This lid closes the electronics tub of a robotic mower, under its outer shell. x runs back from the front axle, z up from the lawn.

The tub's rim follows corners (-152, ±104), (408, ±104), (455, ±46), with radii 22, 40 and 30, and a flange 14 wide outside them. It is level at z 197 behind x 60 and falls forward at 12.5°. A soft seal just outside that line pushes up with about 1 N per mm. Eighteen 4.2 mm screws stand 9 outside the line, up to 90 apart.

Boards and leads rise to z 215.5 between x 69 and 430, within 60 of the middle (90 up to x 80, then 99 up to x 380). The outermost leads, 99 from the middle, pass the rim's height at x 72 and are still under z 202 at x 80. Leads pass overhead from z 220.5. Ahead of x 60 you have 14 mm over the rim within 102 of the middle, and 8 mm beyond. A 5 mm lead crosses the right side at x -5, its underside 4.7 over the rim. The tub must breathe through a membrane vent for an 8 mm hole. Make 20,000 a year.

Two needs pull apart: height over the boards at the rear, and a low, stiff plate at the front. So a 3 mm plate covers the whole flange, and a dome rises from it behind x 64. The dome's top is at z 219.5, which leaves 1 mm over the leads inside and 1 mm under those outside.

With screws 90 mm apart, the seal lifts each span with about 90 N. The dome's walls stiffen the rear. The flat front has nothing like that, so I add ribs 9 mm high just inside the seal, along both sides and across the nose. The right rib is notched for the crossing lead.

On the sloping part, each screw gets a small level seat, or its head would bear on one edge. The vent sits in the dome's top.

ABS is moulded in one piece, with the parting along the sloping rim, so no slides are needed.

The part in build123d (millimetres):

```python
"""Lid."""

import math
from build123d import *

WALL = 3  # of plate and dome
DRAFT = 1
BLEND = 1.5
ROOT = 0.8
BIG, SMALL = 4.2, 2.9  # thread-forming screws
CLEAR = {BIG: 4.6, SMALL: 3.3}
SIDES = (-1, 1)  # left, right
SLOPE = 12.5  # of the tub's rim ahead of RIM_KNEE
SHELL_WAYS = {"camera": (-5, 0, 16), "antenna": (126, 56, 16)}  # x, y, bore of the outer shell's holes for leads; the camera's lead crosses the right rib
TUB = [(-152, 104, 22), (408, 104, 40), (455, 46, 30)]
RIM_Z = 197
RIM_KNEE = 60
FLANGE = 14
LID_SCREWS = [(-160, 90), (-75, 113), (10, 113), (100, 113), (190, 113), (280, 113), (370, 113), (438, 81)]
LID_MIDDLE_SCREWS = [(-161, 0), (464, 0)]
LID_DOME, LID_TOP = 64, 219.5
LID_RIBS, LID_RIB = [((-132, -100.5), (74, -100.5)), ((-132, 100.5), (74, 100.5)), ((-149.5, -80), (-149.5, 80))], 9  # they keep its flat part down on the seal
VENT_AT, VENT_HOLE = (385, 72), 8


def tan(degrees):
    return math.tan(math.radians(degrees))


def both(half):
    """Corners of the side y >= 0, front to rear, with their mirror images."""
    return [*half, *((c[0], -c[1], *c[2:]) for c in reversed(half) if c[1])]


def oblong(x0, x1, y0, y1, radius=0):
    return [(x0, y0, radius), (x1, y0, radius), (x1, y1, radius), (x0, y1, radius)]


def outline(corners, z=0, grow=0):
    """The lines and arcs round corners (x, y, radius), moved outward by grow."""
    points = [Vector(c[0], c[1], z) for c in corners]
    hand = math.copysign(1, sum(a.cross(b).Z for a, b in zip(points, points[1:] + points[:1])))
    arcs = []
    for k, (here, corner) in enumerate(zip(points, corners)):
        come, go = (here - points[k - 1]).normalized(), (points[(k + 1) % len(points)] - here).normalized()
        turn = math.atan2(come.cross(go).Z, come.dot(go))
        here += Vector(come.Y + go.Y, -come.X - go.X) * (hand * grow / (1 + come.dot(go)))
        radius = max(corner[2] + grow * hand * math.copysign(1, turn), 0.4) if corner[2:] and corner[2] else 0
        back = radius * math.tan(abs(turn) / 2)
        arcs.append((here - come * back, here + (go - come).normalized() * radius * (1 / math.cos(turn / 2) - 1), here + go * back) if radius else (here,))
    edges = []
    for arc, following in zip(arcs, arcs[1:] + arcs[:1]):
        edges += [Edge.make_three_point_arc(*arc)] if len(arc) == 3 else []
        edges.append(Edge.make_line(arc[-1], following[0]))
    return edges


def between(*levels):
    """The solid ruled through outlines."""
    walls = []
    for a, b in (pair for near, far in zip(levels, levels[1:]) for pair in zip(near, far)):
        flat = a.geom_type == GeomType.LINE and (a % 0 - b % 0).length < 1e-7
        walls.append(Face(Wire.make_polygon([a @ 0, a @ 1, b @ 1, b @ 0])) if flat else Shell.make_loft([Wire([a]), Wire([b])], True).face())
    return Solid(Shell([Face(Wire(levels[0])), *walls, Face(Wire(levels[-1]))]))


def prism(corners, z0, z1, draft=DRAFT, grow=0):
    """The outline at z0, drawn to z1 and narrowing by the draft."""
    if not draft:
        return Solid.extrude(Face(Wire(outline(corners, z0, grow))), (0, 0, z1 - z0))
    return between(outline(corners, z0, grow), outline(corners, z1, grow - abs(z1 - z0) * tan(draft)))


def post(at, d, z0, z1, draft=DRAFT):
    """A round of diameter d at z0, drawn to z1 and narrowing by the draft."""
    base, height = Plane((at[0], at[1], z0), z_dir=(0, 0, z1 - z0)), abs(z1 - z0)
    return Solid.make_cone(d / 2, d / 2 - height * tan(draft), height, base) if draft else Solid.make_cylinder(d / 2, height, base)


def across(profile, y0=-400, y1=400, grow=0):
    """The side profile (x, z, corner radius) drawn from y0 to y1."""
    return Plane.XZ * prism(profile, -y0, -y1, 0, grow)


def rib(a, b, root, tip, thick=1.8):
    """An upright rib between two plan points, thinning from root to tip."""
    way = Vector(b[0] - a[0], b[1] - a[1])
    return Plane((a[0], a[1], 0), x_dir=way, z_dir=(0, 0, 1)) * prism(oblong(0, way.length, -thick / 2, thick / 2), root, tip, 0.6)


def passage(at, z0, z1, size=BIG):
    return post(at, CLEAR[size], z0, z1, 0)


def inside_corners(part, least=55):
    """The edges in which two faces meet in a hollow, and turn by so many degrees or more."""
    sides = {}
    for face in part.faces():
        for edge in face.edges():
            sides.setdefault(edge, []).append(face)
    normals = {edge: [face.normal_at(edge @ 0.5) for face in faces] for edge, faces in sides.items() if len(faces) == 2}
    return ShapeList(edge for edge, (a, b) in normals.items() if a.get_angle(b) >= least and a.cross(b).dot(edge % 0.5) < 0)


def eased(solid, way, radius):
    """The solid with the edges of its end face toward that way rounded."""
    return solid.fillet(radius, max(solid.faces(), key=lambda face: face.normal_at().dot(Vector(way))).edges())


def paired(places):
    return [(p[0], side * p[1], *p[2:]) for p in places for side in SIDES]


def rim_z(x):
    return RIM_Z - max(RIM_KNEE - x, 0) * tan(SLOPE)


def rim_slab(low, high):
    """What lies between two heights over the tub's rim."""
    line = [(-200, rim_z(-200)), (RIM_KNEE, RIM_Z), (500, RIM_Z)]
    return across([(x, z + low) for x, z in line] + [(x, z + high) for x, z in line[::-1]])


def lid_screws():
    return paired(LID_SCREWS) + LID_MIDDLE_SCREWS


def lid_seat(at):
    """Height of the flat under a lid screw's head."""
    return rim_z(at[0]) + WALL + (at[0] < RIM_KNEE)


def lid_dome(depth):
    return eased(prism(both([(LID_DOME, TUB[0][1], 14), *TUB[1:]]), RIM_Z - 1 - depth, LID_TOP - depth, 4, -depth), (0, 0, 1), BLEND + WALL - depth)


def camera_notch():
    """Where the camera's lead crosses the lid's right rib."""
    x, y = SHELL_WAYS["camera"][0], LID_RIBS[1][0][1]
    z = rim_z(x) + WALL + 1.5
    return across([(x - 5, z + LID_RIB), (x - 3, z, 2.5), (x + 3, z, 2.5), (x + 5, z + LID_RIB + 1)], y - 5, y + 5)


plate = prism(both(TUB), 130, 210, 0, FLANGE) & rim_slab(0, WALL)
with BuildPart() as ribbed:
    add([plate, *(rib(a, b, rim_z(a[0]), RIM_Z + 15, 3) & rim_slab(1, WALL + LID_RIB) for a, b in LID_RIBS)])
    fillet(inside_corners(ribbed.part), ROOT)
with BuildPart() as lid:
    add([plate, lid_dome(0) - rim_slab(-60, 0)])
    fillet(inside_corners(lid.part), BLEND)
    add([ribbed.part] + [post(at, 8.6, rim_z(at[0]) + 1.2, lid_seat(at), 0) for at in lid_screws() if at[0] < RIM_KNEE])
    add([lid_dome(WALL), camera_notch()], mode=Mode.SUBTRACT)
    add([passage(at, rim_z(at[0]) - 2, lid_seat(at)) for at in lid_screws()] + [post(VENT_AT, VENT_HOLE, 210, LID_TOP, 0)], mode=Mode.SUBTRACT)

result = lid.part
```
